People pull a pool robot out of the water by its cable, with up to 200 N straight up, and none of that may reach the electrical plug. Two identical pieces, facing each other, are to grip the cable and hold it to the robot; design that piece. The cable is 14 mm across, stands upright and has a soft foam jacket round a sheathed core of 6.5 mm. Below the grip only the core runs on, to the plug.

On either side of it, 18.5 mm from its axis, a plastic post with a flat top takes a 3.9 mm thread-forming screw from above. Both tops lie at one height. Each piece takes half of the pull. A dealer must be able to undo it with a screwdriver. It sits in pool water, and we need 60,000 pieces a year.

The piece has to squeeze a soft cable and pass 100 N to one post. I mould it in glass-filled PP, which is stiff and stands pool water. Because both halves are the same, one mould serves.

The half shell is 12 mm high, with a wall of about 3 mm round a 7 mm radius. Two ribs inside reach 1.2 mm into the jacket, so the pull doesn't rest on friction alone. They hold only the foam, though: 100 N on the 48 mm² of rib in each half presses it with 2 MPa, and the core is held by nothing but the foam round it. Before the mould is cut, a clamped length of the real cable must take 200 N without jacket or core slipping.

Each half has a plain hole in one wing and a pilot boss in the other, 13.3 mm from the axis. Turned to face each other, the halves are drawn shut by two screws.

An ear about 4 mm thick reaches to the post. From its screw to the shell is a lever of 8.8 mm, so 100 N bends it with 880 N mm. The section there is 13.5 x 4.1 mm, which gives 23 MPa. Top and ear have a slight slope so that they leave the mould.

The part in CadQuery (millimetres):

```python
"""Cable clamp. Half of the cable's anchor. Two screws draw the halves shut and their ribs into the jacket; each ear is screwed to a post."""

import math
import cadquery as cq

DRAFT = 1  # degrees, moulded walls
FINE_DRAFT = 0.6  # degrees, pilot hole
PILOT = 3.1
CLEAR = 4.4
BOSS = 8.4
CABLE_D = 14
CLAMP_H = 12
CLAMP_BITE = 1.2
CLAMP_T = 3
CLAMP_EAR = 18.5
CLAMP_EAR_T = 4
CLAMP_SCREW = 13.3


def slope(degrees):
    return math.tan(math.radians(degrees))


def cone(d, height, at, draft=DRAFT):
    """A boss or core pin along x, d across at x = 0 and narrower toward its end, at (y, z)."""
    return cq.Solid.makeCone(d / 2, d / 2 - height * slope(draft), height, cq.Vector(0, *at), cq.Vector(1, 0, 0))


def pilot(depth, at, d=PILOT, draft=FINE_DRAFT):
    """A cored hole for a thread-forming screw, d across where that grips, with its lead-in at x = 0."""
    return cq.Workplane(obj=cone(d + 10 * slope(draft), depth, at, draft)).union(
        cq.Workplane(obj=cone(d + 1, 0.6, at, 45))
    )


r, rib_r, wing = CABLE_D / 2, CABLE_D / 2 - CLAMP_BITE, CLAMP_SCREW + BOSS / 2
ribs = [p for z in (CLAMP_H / 4, 3 * CLAMP_H / 4) for p in ((r, z - 1.4), (rib_r, z - 0.4), (rib_r, z + 0.4), (r, z + 1.4))]
reach = CLAMP_EAR + 5

ear = (
    cq.Workplane("XY")
    .polyline([(0, -r - 1), (reach, -5), (reach, 5), (0, r + 1)])
    .close()
    .extrude(CLAMP_EAR_T + 0.2)
)

# draft on top and on the ear
top = (
    cq.Workplane("XZ")
    .polyline([
        (-reach, -1), (0, -1), (0, CLAMP_H), (r + CLAMP_T, CLAMP_H - 0.2), (r + CLAMP_T, CLAMP_EAR_T + 0.09),
        (reach, CLAMP_EAR_T - 0.05), (reach, CLAMP_H + 1), (-reach, CLAMP_H + 1),
    ])
    .close()
    .extrude(r + 1.5, both=True)
)

bore = (
    cq.Workplane("XZ")
    .polyline([(0, 0), (r, 0), *ribs, (r, CLAMP_H), (0, CLAMP_H)])
    .close()
    .revolve(360, (0, 0, 0), (0, 1, 0))
)

half = (
    cq.Workplane("XY")
    .circle(r + CLAMP_T - 0.3)
    .extrude(CLAMP_H)
    .union(cq.Workplane("XY").box(CLAMP_T, 2 * wing, CLAMP_H, centered=(False, True, False)))
    .union(cq.Workplane(obj=cone(BOSS, 10, (CLAMP_SCREW, CLAMP_H / 2))))
    .union(ear)
    .cut(top)
    .cut(cq.Workplane("XY", origin=(-reach, 0, 0)).box(reach, 2 * wing, CLAMP_H, centered=(False, True, False)))
    .cut(bore)
    .cut(cq.Workplane("XY").center(CLAMP_EAR, 0).circle(CLEAR / 2).extrude(CLAMP_H))
    .cut(pilot(10, (CLAMP_SCREW, CLAMP_H / 2)))
    .cut(cq.Workplane("YZ").center(-CLAMP_SCREW, CLAMP_H / 2).circle(CLEAR / 2).extrude(CLAMP_T))
)

result = half
```
